- Backbone of a robot's head. Screen side in front, electronics behind.
- Datum: middle of the nodding axis; x across, z up, depth ahead.
- Face shell: four bosses, for 2.9 mm tapping screws from behind, end 81 mm ahead at x ±90, z −26 and 142. Inside it, x ±130 and z −40 to 164 are free, with large round corners.
- Behind, M3 patterns: neck brackets (±21, −6), (±21, 26), (±9, 10), their flanges ending at x ±30, z 34; rear shell posts (±104, −2 and 120); tablet board (±66, 60 and 124); speakers (±112, 15 and 97).
- Camera: 8 mm lens at z 143, M2 screws at x ±12.
- The screen's cable comes back at x −68, z 18.
- The neck's recess fills x ±34.5 up to z −21.5.
- Load: 100 N straight down on the head, 176 up and 62 ahead, also with the face 30 degrees up.
- 1,000 a year.

All these patterns face one plane, so the frame is a flat sheet, laser-cut and tapped, with no folds. It is 240 × 183 mm with R24 corners, and notched below, 74 wide and up to z −20, round the neck's recess.

Two windows of 46 × 56 at x ±68 let the screen's cable through on one side and save weight on the other. The plate is symmetrical, so it can't be fitted the wrong way round.

The strip between the windows, 90 mm wide, sets the thickness. With the face 30 degrees up, the hand pushes back with 50 N at 142 mm above the brackets, and its other 87 N act 18 mm behind the plate. Together that is 8.7 N m. In 2 mm sheet it gives 8,700 / 60 = 145 MPa, and 5052-H32 holds about 190.

The M3 holes are clear at 3.4 mm, and so are the four for the face shell's 2.9 mm screws. The camera's M2 threads are cut in the plate itself.

The part in OpenSCAD (millimetres):

```openscad
// Head frame.

$fn = 96;

CAMERA_Z = 143;
CAMERA_D = 8;
GRILLE_Z = 56;
NECK_SLOT_W = 66;
THROAT_Z = -23.5;
FRAME_Y = -81;
FRAME_T = 2;
FRAME_HALF = 120;
FRAME_LOW = -32;
FRAME_HIGH = 151;
FRAME_BACK = FRAME_Y + FRAME_T;
FACE_BOSSES = [for (x = [-90, 90], z = [-26, 142]) [x, z]];
SKULL_SCREWS = [for (x = [-104, 104], z = [-2, 120]) [x, z]];
TABLET_Z = 92;
TABLET_SCREWS = [for (x = [-66, 66], z = [-32, 32]) [x, TABLET_Z + z]];
SPEAKER_X = 112;
SPEAKER_EAR = 41;
SPEAKER_SCREWS = [for (x = [-SPEAKER_X, SPEAKER_X], z = [-SPEAKER_EAR, SPEAKER_EAR]) [x, GRILLE_Z + z]];
CAMERA_SCREWS = [[-12, CAMERA_Z], [12, CAMERA_Z]];
DISPLAY_LEAD = [-68, 18];  // x, z
CHEEK_SCREWS = [for (side = [-1, 1], p = [[21, -6], [21, 26], [9, 10]]) [side * p[0], p[1]]];
CLEAR_3 = 3.4;  // clearance hole
eps = 0.01;

// Holes at the points.
module drill(points, d) {
    for (p = points) translate(p) circle(d = d);
}

module rounded(wide, high, radius, u = 0, v = 0) {
    translate([u, v])
        offset(r = radius)
            square([wide - 2 * radius, high - 2 * radius], center = true);
}

// The neck's notch in the lower edge, with rounded corners at its mouth.
module neck_notch() {
    half = NECK_SLOT_W / 2 + 4;
    top = THROAT_Z + 3.5;
    mouth = 2;
    high = top - FRAME_LOW + 5;

    rounded(2 * half, high, 1, 0, top - high / 2);
    for (side = [0, 1]) mirror([side, 0])
        difference() {
            translate([half - eps, FRAME_LOW - eps])
                square(mouth + eps);
            translate([half + mouth, FRAME_LOW + mouth])
                circle(r = mouth);
        }
}

module frame_profile() {
    difference() {
        rounded(2 * FRAME_HALF, FRAME_HIGH - FRAME_LOW, 24, 0, (FRAME_HIGH + FRAME_LOW) / 2);
        neck_notch();
        for (side = [-1, 1])
            rounded(46, 56, 8, side * DISPLAY_LEAD[0], DISPLAY_LEAD[1]);
        drill(concat(FACE_BOSSES, CHEEK_SCREWS, SKULL_SCREWS, TABLET_SCREWS, SPEAKER_SCREWS), CLEAR_3);
        drill(CAMERA_SCREWS, 2);
        drill([[0, CAMERA_Z]], CAMERA_D + 1);
    }
}

translate([0, FRAME_BACK, 0])
    rotate([90, 0, 0])
        linear_extrude(height = FRAME_T)
            frame_profile();
```
